- Shuts in the contacts behind an emergency stop button, so that fingers and loose leads can't touch them.
- Datum: the button's axis and the back of its panel.
- The contacts reach up to 45.1 mm behind the panel. They are 29.5 square near it, then 19.7 wide (x) by 38 (y). The button's nut is 27 across flats.
- The panel has two 3.4 mm holes at x = ±25 for thread-forming screws of 2.9 x 13, driven from the front.
- A 4 mm lead leaves toward -y.
- One of the two covers hangs between posts that stand 60 mm apart in x.
- Dry and indoors, no load but a knock; 100 a year.

At 100 a year a mould makes no sense, and the shape is a plain cup, so it is printed in PETG. It stands on its closed end, and its open rim faces up, so the cavity needs no support.

Inside it is 35 x 43 and 48.5 deep. That clears the nut's corners, which are 31 across, the 38 mm contacts, and their ends by 3.4 mm. Walls and closed end are 2 mm thick.

The screws lie outside the cavity, so an ear 8 mm wide runs up each side over the full height, which also prints without an overhang. Over the ears it measures 58, 1 mm clear of each post. The pilot holes are 2.4 mm and 13 deep, and the screws cut their own thread. A 5 mm hole near the closed end lets the lead out toward -y.

The part in CadQuery (millimetres):

```python
"""Stop cover. Shuts in a stop button's contacts; its rim lies on the back of the panel, z = 0."""

import cadquery as cq

SIDES = (-1, 1)
STOP_COVER, STOP_COVER_WALL, STOP_COVER_SCREWS = (39, 47, 50.5), 2, [(s * 25, 0) for s in SIDES]

(w, d, h), wall = STOP_COVER, STOP_COVER_WALL

lugs = cq.Workplane("XY").slot2D(2 * STOP_COVER_SCREWS[1][0] + 8, 8).extrude(-h)
cavity = cq.Workplane("XY").rect(w - 2 * wall, d - 2 * wall).extrude(wall - h).edges("|Z").fillet(1)
screw_holes = cq.Workplane("XY").pushPoints(STOP_COVER_SCREWS).circle(2.4 / 2).extrude(-13)
lead_hole = cq.Workplane("XZ").center(0, 14 - h).circle(5 / 2).extrude(d)  # lets the lead out, with 1 mm of play

cover = (
    cq.Workplane("XY")
    .rect(w, d)
    .extrude(-h)
    .edges("|Z")
    .fillet(3)
    .union(lugs)
    .cut(cavity)
    .cut(screw_holes)
    .cut(lead_hole)
)

result = cover
```
